- Joins a bought swivel castor to the 20 mm thick steel arm above it, on a driverless carrying vehicle.
- Castor top plate: 100 × 85 mm, 5 mm thick, four 9 mm holes at 80 × 60 mm about the swivel axis. Its screws can only go in from below.
- The arm stands on edge over the middle of the pad. On some arms it runs along the 85 mm side, on others along the 100 mm side. The arm's edge will be cut to suit the pad's height.
- Load: up to 1.35 kN upward from the castor, whose wheels trail 25 mm behind the swivel.
- Castors wear and are replaced by dealers with hand tools.
- Indoor floors, some dust and wet cleaning.
- 800 a year.

With screws coming only from below, and an arm overhead, there is no good place for loose nuts. The pad is therefore tapped M8 at the castor's own 80 × 60 mm pattern, and a worn castor comes off with four screws.

S235 plate welds to the arm without special care. At 10 mm thick it gives a thread 1.25 diameters long. It is also strong enough: with the wheels trailing to one side, the castor's plate presses up with 1.1 kN at that side's screws, 30 mm from the arm's flank, and over the 85 mm length that makes 23 MPa.

The outline repeats the castor's 100 × 85 mm plate, so the plate is backed over its whole face. The hole pattern is symmetrical, so one pad serves arms that run either way. It is laser cut with 6 mm corners, drilled and tapped flat, then welded and painted with its arm, with the threads plugged against spatter and paint.

CAD program (OpenSCAD, mm):

```openscad
// Castor pad.

$fn = 96;

castor_plate = [100, 85, 5];
castor_holes = [80, 60];
pad_t = 10;
sides = [-1, 1];

size = [castor_plate[0], castor_plate[1]];
pattern = castor_holes;
hole = 8;
corner_r = 6;
eps = 0.01;

module at_corners(size) {
    for (i = sides, j = sides)
        translate([i * size[0] / 2, j * size[1] / 2, 0])
            children();
}

module rounded_rectangle(size, r) {
    offset(r = r)
        square([size[0] - 2 * r, size[1] - 2 * r], center = true);
}

difference() {
    linear_extrude(height = pad_t)
        rounded_rectangle(size, corner_r);
    at_corners(pattern)
        translate([0, 0, -eps])
            cylinder(d = hole, h = pad_t + 2 * eps);
}
```
